Before anyone releases the lid of our centrifuge by hand after a power cut, they must see that the rotor has stopped. Design the window for this, in the middle of the lid.

The lid is a moulded cover over a steel plate. The cover has a 24 mm round hole through a 3 mm wall, and the plate a 22 mm hole on the same axis. From the plate's upper face it is 27.2 mm to the underside of the cover's wall and 30.2 mm to its outer face. The cover is screwed down onto the plate after the window is put in. Within 17 mm of the axis the space between them is free. Below the plate, on the same axis, stands the rotor's round handle, 42 mm across; the plain green button in its top is 22 mm across and ends 8 mm under the plate.

The outside is wiped with 70% ethanol, so it should have no step that collects dirt. Droplets may come up from the chamber. Plan for 3,000 a year.

Cover and plate are screwed together anyway, so the window can be trapped between them and needs no glue or screws. That takes a window and a spacer, and I mould both as one cup in clear polycarbonate, which is tough. Its resistance to repeated wiping with ethanol is to be tested.

The cup stands on the plate with its open end down. Its tube is 27.2 mm high and ends in a shoulder, 27.6 mm across, under the cover's wall, so the port can move neither up nor down. Above the shoulder a disc of 23.6 mm fills the 24 mm hole with 0.2 to 0.3 mm of play all round and ends flush with the outside.

The window is 2.5 mm thick and leaves a clear view 19 mm wide. The tube's wall is 2.2 mm, close to that, so the part cools evenly. It widens by about 1° toward its foot, inside and out, and leaves a plain two-part mould. At the foot its bore is 24.2 mm, so it doesn't narrow the plate's 22 mm hole.

The window alone doesn't show that the rotor has stopped. Straight down one sees only the button, which looks the same turning or still, and a slanting look adds little but the round handle. So I ask the button's designer for a white bar on its top, 3 mm wide and 10 mm long, laser-marked from the centre outward. The port's clear view, 19 mm wide on the same axis, shows 9.5 mm of its length straight down. The lid may be released only when that bar is seen sharp and still.

The part in CadQuery (millimetres):

```python
"""View port."""

import cadquery as cq

LEAF = 2.28
WALL = 3
LID_PLATE_Z = 266
LID_INSIDE = LID_PLATE_Z + LEAF
PORT_D = 24
PORT_Z = 298.5


r, top = PORT_D / 2 - 0.2, PORT_Z - LID_INSIDE
step = top - WALL

result = (
    cq.Workplane("XZ")
    .polyline([
        (0, top),
        (r - 0.1, top),
        (r, step),
        (r + 2, step),
        (r + 2.5, 0),
        (r + 0.3, 0),
        (r - 0.2, step - 2),
        (r - 2.1, step - 2),
        (r - 2.2, top - 2.5),
        (0, top - 2.5),
    ])
    .close()
    .revolve(360, (0, 0, 0), (0, 1, 0))
)
```
